A gear motor sits on a steel plate that rocks by 1.5° about a pivot, and a coil spring holds its pinion in a rack. This piece stands on the rocking plate and takes the spring's push: 410 N at rest and 520 N at the end of the rocking. The spring is 24 mm outside and 16 mm inside. An M8 bolt runs through it and on into a fixed anchor, on a line 99 mm from the pivot and 16 mm above the plate. Measured along that line from the pivot, the spring's end face must lie at 30 mm, and the anchor begins at 10 mm. Across the line, the gearbox and the plate's edge leave room from 78 to 114 mm from the pivot. Three go into each machine, 180 a year.

The push acts 16 mm above the plate, so this is a short bracket in bending. A flat of mild steel S235, 10 mm thick and 30 mm wide, laser-cut and welded on by its foot, sees 520 x 16 / (30 x 10² / 6) = 17 MPa there. Its 10 mm thickness also leaves 10 mm of free travel to the anchor.

The bolt's hole is 11 mm, not a close fit. As the plate rocks, the lug shifts about 0.7 mm across the bolt, and there is 1.5 mm to spare all round. The hole is still smaller than the spring's 16 mm inside, so the whole end coil sits on metal.

The spring's lower edge passes 4 mm above the plate, which limits the weld on that side. The top is 32 mm high, with 8 mm corner radii.

The model, in FreeCAD:

```python
"""Spring lug. The origin lies on top of the rocking plate, under the bolt's axis, in the face towards the anchor: 20 mm along the line from the pivot. x runs towards the spring.
SPRING_Z and LUG_H count from the plate's underside; SWING_T is the plate's thickness."""

import FreeCAD as App
import Part
from FreeCAD import Vector

CLEAR = {3: 3.4, 4: 4.5, 5: 5.5, 6: 6.6, 8: 9, 10: 11, 12: 13.5, 16: 17.5}  # clearance holes, ISO 273
SWING_T = 9.9
SPRING_Z = 26
LUG_W = 30
LUG_T = 10
LUG_H = 42
X = Vector(1, 0, 0)

top = LUG_H - SWING_T
lug = Part.makeBox(LUG_T, LUG_W, top, Vector(0, -LUG_W / 2, 0))
corners = [e for e in lug.Edges
           if e.CenterOfMass.z > top - 0.01 and abs(e.CenterOfMass.y) > LUG_W / 2 - 0.01]
lug = lug.makeFillet(8, corners)
lug = lug.cut(Part.makeCylinder(CLEAR[10] / 2, LUG_T, Vector(0, 0, SPRING_Z - SWING_T), X))

result = lug
Part.show(result)
```
